A small air gripper, built 500 times a year, needs a rod between its piston and its drive head, pushing with 74 N and pulling with 61 N. From the piston's top face, where the rod seats, the piston offers a 4 mm pilot bore 2.3 mm deep and an M3 thread down to 7.8 mm, and a ring magnet 10 mm across with a 7 mm bore lies 0.2 mm below that face and must be kept in. Above it are the chamber's roof at 3.9 mm, a 5 mm bronze bush up to 8.9 mm, an O-ring in an 8 mm gland up to 11.3 mm, and the drive head's 5 mm socket, which ends at 17.4 mm and is clamped by an M3 screw reaching 5 mm into the rod. The stroke is 2.3 mm up and 0.5 mm down, and the rod must not lead the magnet's field upward past the position switches.

The switches rule out ordinary steel, so the rod is austenitic stainless 303, turned from cold-drawn bar. That steel is soft for a seal and a bush to run on. It is ground to 4.95 mm and hard chromed 0.01 mm a side, which gives 4.97 mm.

An 8.8 mm collar, 1 mm thick, seats on the piston and covers the magnet's inner edge, so the magnet cannot lift out if its glue fails. At the top of the stroke the collar is still 0.5 mm below the roof.

Below it, a 3.97 mm pilot centres the rod in the piston and an M3 stud holds it; the thread alone would not keep the two in line. An undercut lets the stud screw right home. The upper end has an M3 thread 6 mm deep and a long lead-in, so it enters seal and socket without cutting the O-ring.

The part in FreeCAD (millimetres):

```python
"""Piston rod. Non-magnetic, so that it does not lead the magnet's field up past the switches. z = 0 is the underside of the collar, which seats on the piston."""

import math
import FreeCAD as App
import Part
from FreeCAD import Vector

M3 = (3, 0.5)
TAP_RUN_OUT = 2  # pitches that a blind hole is drilled past its thread
RELIEF_D, RELIEF_W = 2.3, 0.9  # undercut behind the M3 stud
DRILL_POINT = 140
LEAD = 0.3  # lead-in chamfer
BREAK = 0.2  # small edge break
RUNNING_PLAY = 0.03  # comes off the shaft
PIVOT_X, PIVOT_Z = 12.5, 43
MOUTH_DEPTH = 7.8
ROD_D = 5
RING_GROOVE_W = 2
CLOSE_ANGLE = -3
FORK_ANGLE = 30
GRIND_RELIEF_W, GRIND_RELIEF_DEPTH = 0.8, 0.15  # at a ground shoulder
ROLLER_X = 5
HEAD_R = 2.8
ROD_SOCKET_L = 1.5  # the rod's end centres the head
PISTON_LAND = 1.2
BOSS_L = 4
MAGNET_T = 3
MAGNET_PLAY = 0.2
COLLAR_D, COLLAR_T = 8.8, 1
ROD_CHROME = 0.01  # a side; the rod is ground under size by it
ROD_PILOT_D, ROD_PILOT_L, ROD_STUD_L = 4, 1.5, 7
ROD_THREAD_L, ROD_LEAD_L = 6, 0.7


def tan(degrees):
    return math.tan(math.radians(degrees))


ARM = PIVOT_X - ROLLER_X
ROLLER_Z = PIVOT_Z - ARM * tan(FORK_ANGLE)
STROKE_DOWN = ARM * (tan(FORK_ANGLE) - tan(FORK_ANGLE - CLOSE_ANGLE))
PISTON_Z = MOUTH_DEPTH - STROKE_DOWN
PISTON_CROWN = BOSS_L + 2 * PISTON_LAND + RING_GROOVE_W
PISTON_H = PISTON_CROWN + MAGNET_T + MAGNET_PLAY
ROD_Z = PISTON_Z + PISTON_H
ROD_L = ROLLER_Z - HEAD_R + ROD_SOCKET_L - ROD_Z
ROD_GROUND_D = ROD_D - RUNNING_PLAY - 2 * ROD_CHROME


def tap_drill(thread):
    return thread[0] - thread[1]


def drilled_depth(thread, length):
    return length + TAP_RUN_OUT * thread[1]


def half_section(*points):
    """The half section of a turned piece, through (radius, z) points."""
    corners = [Vector(radius, 0, z) for radius, z in points]
    return Part.Face(Part.makePolygon(corners + corners[:1]))


def revolve(section):
    return section.revolve(Vector(0, 0, 0), Vector(0, 0, 1), 360)


def tapped_hole(thread, length):
    """A blind thread down from z = 0, with the drill's point at its bottom."""
    drill = tap_drill(thread) / 2
    depth = drilled_depth(thread, length)
    return revolve(half_section(
        (0, 0), (thread[0] / 2, 0), (thread[0] / 2, -length), (drill, -length),
        (drill, -depth), (0, -depth - drill / tan(DRILL_POINT / 2))))


rod, neck, pilot = ROD_GROUND_D / 2, ROD_D / 2 - GRIND_RELIEF_DEPTH, (ROD_PILOT_D - RUNNING_PLAY) / 2
piston_rod = revolve(half_section(
    (0, ROD_L), (rod - LEAD, ROD_L), (rod, ROD_L - ROD_LEAD_L), (rod, COLLAR_T + GRIND_RELIEF_W), (neck, COLLAR_T + GRIND_RELIEF_W),
    (neck, COLLAR_T), (COLLAR_D / 2 - BREAK, COLLAR_T), (COLLAR_D / 2, COLLAR_T - BREAK),
    (COLLAR_D / 2, BREAK), (COLLAR_D / 2 - BREAK, 0), (pilot, 0), (pilot, -ROD_PILOT_L + BREAK), (pilot - BREAK, -ROD_PILOT_L),
    (RELIEF_D / 2, -ROD_PILOT_L), (RELIEF_D / 2, -ROD_PILOT_L - RELIEF_W), (M3[0] / 2, -ROD_PILOT_L - RELIEF_W),
    (M3[0] / 2, -ROD_STUD_L + LEAD), (M3[0] / 2 - LEAD, -ROD_STUD_L), (0, -ROD_STUD_L)))
piston_rod = piston_rod.cut(tapped_hole(M3, ROD_THREAD_L).translated(Vector(0, 0, ROD_L)))

result = piston_rod
Part.show(result)
```
